On a small electric vehicle, two upright steel bulkheads carry the front wishbones' pivots. Each side needs a piece that ties the bulkheads together beside the pivots.

Datum: the lower pivot's axis, which runs fore and aft.
- The bulkheads are 5 mm thick with 144 mm between them. Their lower edge is 18 mm below the datum.
- The upper pivot is 144 mm above the datum.
- The swinging wishbones reach 16 mm inboard of the pivots' axes.
- A level plate, 4 mm thick, leads to the frame's keel. It ends 24 mm inboard of the datum, with its top 22 mm above it.
- In a hard stop the lower pivots push 4.8 kN fore and aft, and the upper ones 2.5 kN the other way.
- It sits in road spray. 400 a year.

The fore-and-aft push would bend the thin bulkheads out of their plane. A flat plate standing between them takes it in its own plane instead and passes it to the keel's plate. It is laser-cut S235, welded in and powder coated with the frame.

Only the strip from 16 to 24 mm inboard is free. A 4 mm plate against the keel's plate fills half of it and leaves 4 mm to the wishbones. Stress doesn't ask for more: 4,800 N / (144 x 4) is 8 MPa in shear.

The plate is 144 mm wide, to meet both bulkheads, and 195 mm high. It runs from 16 mm below the lower pivot to 35 mm above the upper one, so both pushes enter it directly. At the bottom that leaves 2 mm of bulkhead for the weld. The corners have a radius of 2 mm.

The model, in CadQuery:

```python
"""Pivot web. Stands between the bulkheads, from below the lower pivot to above the upper one.
x points outboard, y along the pivots and z up. The origin is midway between the bulkheads, on the plate's outer face:
20 mm inboard of the lower pivot's axis and 72 mm above it."""

import cadquery as cq

PIVOT_SPAN = 140
PIVOT_SHIM = 2
FORK_GAP = PIVOT_SPAN + 2 * PIVOT_SHIM  # the shims are picked to what welding and coating leave of it
WEB = 4
BALL_RISE = 72

bottom, top = -BALL_RISE - 16, BALL_RISE + 35

web = (
    cq.Workplane("XY", origin=(-WEB, 0, bottom))
    .box(WEB, FORK_GAP, top - bottom, centered=(False, True, False))
    .edges("|X")
    .fillet(2)
)

result = web
```
